A motor's 5 mm shaft sits in a slit steel hub, and this part must squeeze the hub so that 1 N m passes without slip at 3,000 rpm.

Measure from the centre line, with z = 0 at the hub's free end. The hub is 6.49 mm outside and has four fingers 4.5 mm long, rooted at z = 4.5. A bearing starts at z = 4.8 and the motor's pilot ends at z = -0.3. The surrounding bore is 24 mm, narrowing to 22 mm just behind z = 0.

Tightening is by one M2.5 x 10 socket screw with a 4.5 mm head. The 2 mm key can come only from the +y side, along x = -5.5, z = 2.25. The space is dry and closed. We build 1,000 a year.

One small screw has to close a stiff ring, so I make the ring strong but easy to hinge. It is 42CrMo4, turned to 18 mm across and 4.5 mm thick with a 6.5 mm bore, then blackened. The head seat, screw hole and slit are cut in one set-up.

The 1 mm slit runs on past the bore and leaves a 2 mm hinge on the far side. Less of the screw's force is then lost in bending the collar. The near jaw has a 2.9 mm hole, so it swings free of the screw; only the far jaw is threaded, with 4.5 mm engaged.

Over the last 1.5 mm toward the fingers' root the bore widens by 0.2 mm on the radius. Pressure therefore falls on the free length, where the fingers can bend. With a class 12.9 screw drawn to 1.1 N m, I estimate 1.8 to 2.5 N m of grip, to be tested.

The model, in build123d:

```python
"""Clamp collar. Squeezes the slit hub onto the motor shaft; its screw lies along y, across the slit."""

from build123d import *

EDGE = 0.2
NOTCH_W = 4.8
SCREW_D = 2.5
COLLAR_D, COLLAR_BORE, COLLAR_T = 18, 6.5, 4.5
COLLAR_SLIT_W = 1
COLLAR_HINGE = 2  # the slit runs on past the bore and leaves this, so that the collar closes easily
COLLAR_TAPER_L = 1.5  # the bore widens toward the root of the hub's fingers, and presses them clear of it
CLAMP_X, CLAMP_SEAT_Y = -5.5, 5
CLAMP_CLEAR_D = 2.9  # ISO 273 medium: the near jaw swings free of the screw as the slit closes
STANDING = (Align.CENTER, Align.CENTER, Align.MIN)


def rims(builder, *circles):
    """The circular edges that have one of the given (diameter, height) pairs."""
    return [
        edge
        for edge in builder.edges().filter_by(GeomType.CIRCLE)
        if any(abs(2 * edge.radius - d) < 1e-4 and abs(edge.arc_center.Z - z) < 1e-4 for d, z in circles)
    ]


with BuildPart() as collar:
    Cylinder(COLLAR_D / 2, COLLAR_T, align=STANDING)
    Hole(COLLAR_BORE / 2)
    with Locations((0, 0, COLLAR_T - COLLAR_TAPER_L)):
        Cone(COLLAR_BORE / 2, COLLAR_BORE / 2 + EDGE, COLLAR_TAPER_L, align=STANDING, mode=Mode.SUBTRACT)
    chamfer(rims(collar, (COLLAR_D, COLLAR_T)), EDGE)
    with BuildSketch():
        with Locations((-COLLAR_HINGE, 0)):
            Rectangle(COLLAR_D, COLLAR_SLIT_W)
        with Locations((CLAMP_X + NOTCH_W / 2, CLAMP_SEAT_Y)):
            Rectangle(COLLAR_D, COLLAR_D, align=(Align.MAX, Align.MIN))
    extrude(amount=COLLAR_T, mode=Mode.SUBTRACT)
    with Locations(Location((CLAMP_X, 0, COLLAR_T / 2), (-90, 0, 0))):
        Cylinder(CLAMP_CLEAR_D / 2, COLLAR_D, align=STANDING, mode=Mode.SUBTRACT)
        Hole(SCREW_D / 2)

result = collar.part
```
